Water spilled on a machine's top runs into the 2 mm gap round a hinged lid with 230 V parts beneath; along one long side this part catches it, bears the closed lid and holds one pivot, with half of the lid's 4 kg. From the opening's edge and the surface of the 1.5 mm top, the lid's flange stands 2 mm in and reaches 20 down, the lid's 8 mm foam seal ends 9.5 down and must be squeezed by 2 along a line 19 in, and the machine's side wall is 12.5 outward. The pivot, a 6 mm shoulder screw with an M5 thread, lies 11 down; two gutters across, with floors 23 and 26.5 down, take the water away, and their facing walls stand 580 and 13 mm behind the pivot; 400 a year.

One folded channel can be gutter, rest and seal face together. I cut it by laser from 1.5 mm DC01 and fold it.

The floor lies 20 mm down, so the lid's flange stands on it and the lid comes flush. The inner upstand ends 7.5 mm down, 2 mm above the foam's free face, which gives the squeeze. It also keeps 12.5 mm of height between the floor and the electrics.

The floor runs only between the two cross gutters, 567 mm. Its water drops 3 mm into the one and 6.5 mm into the other. The channel only butts against their walls, so both ends are welded tight all along the joint; an open seam would drip on the 230 V parts.

The pivot lies beyond the floor's front end, over a cross gutter. There only the web and its brim go on, for 25 mm, and the web takes a clinch nut for the pivot in a 6.4 mm hole. The sheet alone would hold less than two turns of M5. An M5 clinch nut needs about 7 mm from its centre to the edge; nearer, the edge bulges and the nut grips less. A web that ended 17 mm down all along would leave it 6 mm. So from 4 mm past the floor's front end to its tip the web reaches 18.5 mm down, which gives 7.5 mm. The first 4 mm stay at 17 mm, because there the web passes through a slot in the cross gutter's wall.

The 12.5 mm brim fills the space out to the side wall and is welded under the top. Powder coat follows with the whole hood, so that it also covers the welds.

The model, in CadQuery:

```python
"""Lid far rail. z = 0 is the surface of the machine's top; the pivot is at x = 189, and +x is ahead."""

import cadquery as cq

WALL = 1.5
CLINCH = {4: (5.4, 7.9, 2), 5: (6.4, 8.7, 2), 6: (8.7, 11, 4)}  # hole, body, height
HALF_W = 210
TOP_Z = 720
LID_X, LID_HALF, LID_GAP = (-403, 200), 194, 2
LID_T, LID_DEPTH, LEDGE_W = WALL, 20, 20
LID_SEAL = (8, 8)
LID_SEAL_SQUEEZE = 2
UPSTAND_DROP = LID_T + LID_SEAL[1] - LID_SEAL_SQUEEZE
REAR_GUTTER, FRONT_GUTTER = (-414, -391, 23), (205, 176, 26.5)  # x of web and upstand, depth
PIVOT_INSET = 11
PIVOT_X, PIVOT_Z = LID_X[1] - PIVOT_INSET, TOP_Z - PIVOT_INSET
NUT_TAB = (4, 7.5)  # its start past the floor's front end, its edge below the pivot


def gutter(wide, deep, span, web_end, upstand=UPSTAND_DROP):
    """Channel under the rim of the lid's opening; y = 0 is the inside of its web."""
    r = 2 * WALL
    return (
        cq.Workplane("YZ", origin=(span[0], 0, 0))
        .moveTo(0, web_end)
        .lineTo(0, WALL - deep)
        .tangentArcPoint((-WALL, -WALL))
        .lineTo(2 * WALL - wide, -deep)
        .tangentArcPoint((-WALL, WALL))
        .lineTo(WALL - wide, -upstand)
        .lineTo(-wide, -upstand)
        .lineTo(-wide, r - deep - WALL)
        .tangentArcPoint((r, -r))
        .lineTo(WALL - r, -deep - WALL)
        .tangentArcPoint((r, r))
        .lineTo(WALL, web_end)
        .close()
        .extrude(span[1] - span[0])
    )


def lid_rail():
    """The lid rests on its floor. It butts against the two rails across; only its web runs on into them, and takes the pivot."""
    rear, front, r = REAR_GUTTER[1], FRONT_GUTTER[1], 2 * WALL
    brim = HALF_W - WALL - LID_HALF - LID_GAP
    web_end = r - LID_DEPTH
    start, end = rear - 5, PIVOT_X + 12

    web = (
        cq.Workplane("YZ", origin=(start, 0, 0))
        .moveTo(0, web_end)
        .lineTo(0, -WALL - r)
        .tangentArcPoint((r, r))
        .lineTo(brim, -WALL)
        .lineTo(brim, -2 * WALL)
        .lineTo(2 * WALL, -2 * WALL)
        .tangentArcPoint((-WALL, -WALL))
        .lineTo(WALL, web_end)
        .close()
        .extrude(end - start)
    )
    pivot = (
        cq.Workplane("XZ")
        .center(PIVOT_X, PIVOT_Z - TOP_Z)
        .circle(CLINCH[5][0] / 2)
        .extrude(3, both=True)
    )
    # The web reaches lower round the pivot's nut, but not in the slot of the cross gutter's wall.
    tab_start, tab_end = front + NUT_TAB[0], PIVOT_Z - TOP_Z - NUT_TAB[1]
    tab = cq.Workplane("XY", origin=(tab_start, 0, tab_end)).box(
        end - tab_start, WALL, web_end - tab_end, centered=(False, False, False)
    )
    return web.union(gutter(LEDGE_W, LID_DEPTH, (rear, front), web_end)).union(tab).cut(pivot)


result = lid_rail()
```
